Design the upper half of a split clamp that holds a drone's 25 mm carbon arm tube between two hub plates 30 mm apart. Take the tube's axis as datum. The matching lower half meets this one at that height. Two M3 cap-head bolts, with heads 5.5 mm wide and 3 mm high, come down 16.5 mm to either side. The upper plate's underside is 15 mm above the axis and must lie flat on this part, clear of those heads. The plate is 2 mm thick and is held down here by two M3 x 8 screws on 0.5 mm washers, 10 mm to either side; their tips must not touch the tube. Rotor thrust pushes the tube up with as much as 430 N. The need is 240 a year, for outdoor use.

Two sets of screws share this small block: one squeezes the tube, the other holds the plate. I mill it from 6061, 40 x 10 mm, and cut each end down by 3.5 mm from 13.3 mm outward. The bolt heads then lie 0.5 mm below the plate and 0.45 mm from the step's wall.

The plate's screws go into M3 threads at 10 mm. They reach 8 - 2 - 0.5 = 5.5 mm deep. At the screw's inner edge the metal over the tube is 5.8 mm thick, so the tip just stays clear.

The crown over the tube is only 2.5 mm thick. Counted alone as a flat beam between the bolts, with 430 N spread over the tube's width, it would see about 210 MPa, below 6061's yield of some 275 MPa. Its arched shape and the plate screwed on top relieve it. The lower face stops 0.3 mm short of the axis, so the clamp can close on the tube.

The model, in OpenSCAD:

```openscad
// Root cap.

$fn = 96;

TUBE_D = 25;
M3_CLEAR = 3.4;
PLATE_GAP = 30;
CLAMP_L = 40;
CLAMP_W = 10;
CLAMP_BOLT_Y = 16.5;
CLAMP_SLIT = 0.6;
// the clamp bolts' heads lie under the upper plate, which has its own screws
CAP_STEP_Y = 13.3;
CAP_STEP_H = 3.5;
CAP_SCREW_Y = 10;
CHAMFER = 0.4;
eps = 0.01;

// Rectangle centred on x, standing on y = 0, with chamfered corners.
module chamfered_rect(length, height, c) {
    hull() {
        translate([-length / 2 + c, 0]) square([length - 2 * c, height]);
        translate([-length / 2, c]) square([length, height - 2 * c]);
    }
}

// Half a split clamp: the tube lies along y on the origin, and the back is at z = height.
module saddle(length, width, height, bore, bolt_at, hole) {
    difference() {
        rotate([90, 0, 0])
            linear_extrude(width, center = true)
                difference() {
                    translate([0, CLAMP_SLIT / 2])
                        chamfered_rect(length, height - CLAMP_SLIT / 2, CHAMFER);
                    circle(d = bore);
                }
        for (x = [-bolt_at, bolt_at])
            translate([x, 0, -eps])
                cylinder(d = hole, h = height + 2 * eps);
    }
}

difference() {
    saddle(CLAMP_L, CLAMP_W, PLATE_GAP / 2, TUBE_D, CLAMP_BOLT_Y, M3_CLEAR);
    for (a = [0, 180])
        rotate([0, 0, a])
            translate([CAP_STEP_Y, -CLAMP_W / 2 - eps, PLATE_GAP / 2 - CAP_STEP_H])
                cube([CLAMP_L, CLAMP_W + 2 * eps, CAP_STEP_H + eps]);
    for (x = [-CAP_SCREW_Y, CAP_SCREW_Y])
        translate([x, 0, -eps])
            cylinder(r = 1.5, h = PLATE_GAP / 2 + 2 * eps);
}
```
